This is the turning half of a slow, heavily loaded joint, which tilts a hedge cutter through 215° on a fixed 30 mm pin.

- The pin is held in two fork plates, 80 mm apart inside.
- Two flanged bronze bushes run on it: 38 mm outside, flange 46 × 4 mm, with 26 mm of body behind the flange. They are pressed in from the ends.
- Side play in the fork: 1 mm in all.
- Two 10 mm steel plates, 50 mm apart and centred in the fork, swing with this part. They are to be welded to it and have 55.3 mm holes.
- Load on the joint: about 22 kN across the pin.
- Grease must reach both bushes from one M6 nipple.
- Rain and dust. One per machine, 20 a year.

The length follows from the fork: 80 mm, less 1 mm of play and two 4 mm flanges, is 71 mm. The outer faces of the swinging plates are 70 mm apart, so the hub stands 0.5 mm proud of each.

Outside it is 55 mm, an easy fit in the plates' holes before welding. With the 38 mm bore that leaves an 8.5 mm wall to hold the pressed bushes.

The bushes take 26 mm from each end, so 19 mm stays open in the middle. A single cross hole for the nipple leads into this space, and the grease spreads to both sides from there.

It is a plain sleeve, turned from S355, which welds well to the plates. Both bore ends have 0.5 mm chamfers to start the bushes. The welds pull the bore in and out of round just where the bushes sit, so it is first turned to 37 mm, then bored to the drawn 38 mm, H7, and chamfered once the plates are on.

CAD program (build123d, mm):

```python
"""Tilt hub."""

from build123d import *

BOOM_D = 80
TILT_HUB_D = 55
LARGE_BUSH = (30, 38, 30, 46, 4)


def outline(*corners):
    """A face through corners (x, y); a third number rounds that corner."""
    with BuildSketch() as shape:
        Polygon(*[c[:2] for c in corners], align=None)
        for c in corners:
            if len(c) > 2:
                fillet(shape.vertices().sort_by_distance((*c[:2], 0))[0], c[2])
    return shape.sketch


def tube_profile(bore, d, length, edge=0.5):
    """The half section of a plain sleeve with lead-in chamfers."""
    a, b = bore / 2, d / 2
    return [(a + edge, 0), (b - edge, 0), (b, edge), (b, length - edge), (b - edge, length), (a + edge, length), (a, length - edge), (a, edge)]


def on(point, way, x=None):
    return Location(Plane(origin=point, x_dir=x, z_dir=way))


UP = (Align.CENTER, Align.CENTER, Align.MIN)
TILT_HUB_L = BOOM_D - 1 - 2 * LARGE_BUSH[4]
bore = LARGE_BUSH[1]
d = TILT_HUB_D
length = TILT_HUB_L

with BuildPart() as hub:
    with BuildSketch(Plane.XZ):
        with Locations((0, -length / 2)):
            add(outline(*tube_profile(bore, d, length)))
    revolve(axis=Axis.Z)
    with Locations(on((0, 0, 0), (1, 0, 0))):
        Cylinder(3, d / 2, align=UP, mode=Mode.SUBTRACT)  # for the nipple

result = hub.part
```
